- Purpose: holds a small video camera behind the nose of a robot's head, which pans at 40°/s.
- Datum: the head floor's top face and the plane of the camera's back.
- Camera: 36 × 36 mm, 120 g, lens axis 40.5 mm above the floor. Its back has two M3 threads, 12 mm either side of the axis at the same height, and between them a round socket 13 mm across that sticks out 10 mm. The plug must go on from behind.
- Floor: 2.5 mm sheet with two 3.4 mm holes, 36 mm ahead of the camera's back and 12 mm either side of the middle. Screws can be reached only from below.
- Under the camera there is 22.5 mm of free height.
- One a year.

The floor's holes lie ahead of the camera's back, under its body. An L-shaped bracket with its foot turned forward reaches them and uses space that is free anyway.

It is laser-cut from 2 mm aluminium 5052, which bends well at an inside radius of one thickness, and takes a single bend. The upright is 40 mm wide and 58 high, which backs almost the whole camera. The foot is 44 mm long, so the holes at 38 mm from its rear face keep 3.9 mm of metal ahead of them.

Screws come from below and no spanner fits above them, so the foot carries two press-in M3 nuts. They stand 1.5 mm high, well below the camera.

A 16 mm hole on the lens axis passes the 13 mm socket and its plug. It leaves 2.3 mm of metal to each camera screw's hole, enough for 120 g.

The part in build123d (millimetres):

```python
"""Camera bracket. z = 0 is the floor's top face; y runs forward from the upright's rear face, so the camera's back lies on y = 2.

CAMERA_BACK, CAMERA_FOOT_SCREWS and the heights down to LENS_Z are places in the robot, whose y runs backward.
"""

from build123d import *

HIGH = (Align.CENTER, Align.CENTER, Align.MAX)
CLEAR = {3: 3.4, 4: 4.5, 5: 5.5, 6: 6.6, 10: 11}  # clearance holes
CLINCH = {3: (4.2, 6.3, 1.5), 4: (5.4, 7.9, 2)}  # self-clinching nuts: hole, body, height
BRACKET_T = 2  # sheet thickness, and the bend's inside radius
NECK_PLATE_T = 6
NECK_PLATE_Z = 605
HEAD_Z = NECK_PLATE_Z + NECK_PLATE_T
HEAD_FLOOR_T = 2.5
LENS_Z = 654
CAMERA_BACK, CAMERA_BRACKET = -84, (40, 58, 44)  # bracket: width, height, foot
CAMERA_WAY = 16
CAMERA_SCREWS, CAMERA_FOOT_SCREWS = (-12, 12), [(x, -120) for x in (-12, 12)]


def lengthwise(way, x, y, z):
    """A place whose z points along way * Y."""
    return Plane((x, y, z), x_dir=(1, 0, 0), z_dir=(0, way, 0)).location


def bore(d, depth):
    Cylinder(d / 2, depth, align=HIGH, mode=Mode.SUBTRACT)


def bent_section(plane, thickness, *corners):
    """Section of a strip through the corners of its middle line, bent at right angles with a radius of one thickness."""
    points = [Vector(*p) for p in corners]
    normals = [(b - a).normalized().rotate(Axis.Z, 90) * thickness / 2 for a, b in zip(points, points[1:])]
    shifts = [normals[0], *(a + b for a, b in zip(normals, normals[1:])), normals[-1]]
    with BuildSketch(plane) as section:
        Polygon(*[tuple(p + n)[:2] for p, n in zip(points, shifts)], *[tuple(p - n)[:2] for p, n in zip(points[::-1], shifts[::-1])], align=None)
        for k in range(1, len(points) - 1):
            inward = shifts[k] if normals[k - 1].cross(normals[k]).Z > 0 else -shifts[k]
            fillet(section.vertices().sort_by_distance(points[k] + inward)[0], thickness)
            fillet(section.vertices().sort_by_distance(points[k] - inward)[0], 2 * thickness)
    return section.sketch


def angle_bracket(width, height, foot):
    """An upright sheet that faces -y at y = 0, with a foot toward +y."""
    half = BRACKET_T / 2
    extrude(bent_section(Plane.YZ, BRACKET_T, (half, height), (half, half), (foot, half)), amount=width / 2, both=True)


with BuildPart() as bracket:
    angle_bracket(*CAMERA_BRACKET)
    with Locations(*[(x, CAMERA_BACK + BRACKET_T - y, BRACKET_T) for x, y in CAMERA_FOOT_SCREWS]):
        bore(CLINCH[3][0], BRACKET_T)
    with Locations(lengthwise(-1, 0, 0, LENS_Z - HEAD_Z - HEAD_FLOOR_T)):
        bore(CAMERA_WAY, BRACKET_T)
        with Locations(*[(x, 0) for x in CAMERA_SCREWS]):
            bore(CLEAR[3], BRACKET_T)

result = bracket.part
```
